- Where an arm enters the body of a spraying drone there is a gap. Close it against hose water, dust and pesticide.
- Arm: aluminium, eight-sided, 38 mm across flats. It doesn't move in the body.
- Body: a flat wall square to the arm, but for 1 degree of moulding draft. The socket's mouth is eight-sided, about 40 mm across flats.
- Measured from the arm's axis, the lid's edge passes 27 mm above it. Along the arm, the first 35 mm from the wall are free.
- It goes on over the arm's free end, by hand, before the hinge is fitted.
- No clamp or screw is available to press it on.
- Sunlight, 5 to 40 °C.
- Quantity: 12,000 a year.

With nothing to clamp it, the seal has to hold itself. EPDM stretches, stands sun and water, and moulds cheaply as one ring at 12,000 a year.

The hole is eight-sided like the arm but 36.2 mm across flats, 1.8 mm under size. The 5% stretch seals it on the arm and gives the grip that keeps its end pushed against the wall. It is 16 mm long, so there is enough of that grip.

The wall end is moulded 52 mm across. That covers the socket's mouth, about 43 mm over its corners. On the arm the hole's area grows by 111 mm², and as rubber keeps its volume, the outside grows to about 53.3 mm. That leaves only 0.3 mm under the lid's edge; a light touch there would merely dent the rubber. Soft rubber also follows the wall's 1 degree lean.

The outer end is bevelled by about 3 mm. Twenty-four shallow flutes run along the outside but stop 2 mm short of the wall, so the sealing rim is unbroken.

CAD program (FreeCAD, mm):

```python
"""Root seal, standing on its wall end: z runs outward along the arm's axis."""

import math
import FreeCAD as App
import Part
from FreeCAD import Vector

DRAFT = 1
STUB_AF = 38
SEAL_D, SEAL_L, SEAL_SQUEEZE = 52, 16, 1.8


def tan(degrees):
    return math.tan(math.radians(degrees))


def polar(r, degrees):
    return r * math.cos(math.radians(degrees)), r * math.sin(math.radians(degrees))


def eight_flats(across):
    return [polar(across / 2 / math.cos(math.pi / 8), 22.5 + 45 * k) for k in range(8)]


def prism(outline, z0, z1):
    """An extrusion from z0 to z1."""
    points = [Vector(x, y, z0) for x, y in outline]
    return Part.Face(Part.makePolygon(points + points[:1])).extrude(Vector(0, 0, z1 - z0))


side = Part.makeCone(SEAL_D / 2, SEAL_D / 2 - 0.3, SEAL_L - 3)
nose = Part.makeCone(SEAL_D / 2 - 0.3, SEAL_D / 2 - 3, 3, Vector(0, 0, SEAL_L - 3))
seal = side.fuse(nose).removeSplitter()

# drafted grooves around the rim, open at the outer end
depth = SEAL_L - 2
groove = Part.makeCone(3 / 2 - depth * tan(DRAFT), 3 / 2, depth, Vector(SEAL_D / 2 + 0.4, 0, 2))
seal = seal.cut([groove.rotated(Vector(0, 0, 0), Vector(0, 0, 1), a) for a in range(5, 360, 15)])

seal = seal.cut(prism(eight_flats(STUB_AF - SEAL_SQUEEZE), 0, SEAL_L))  # stretched on the arm

result = seal.removeSplitter()
Part.show(result)
```
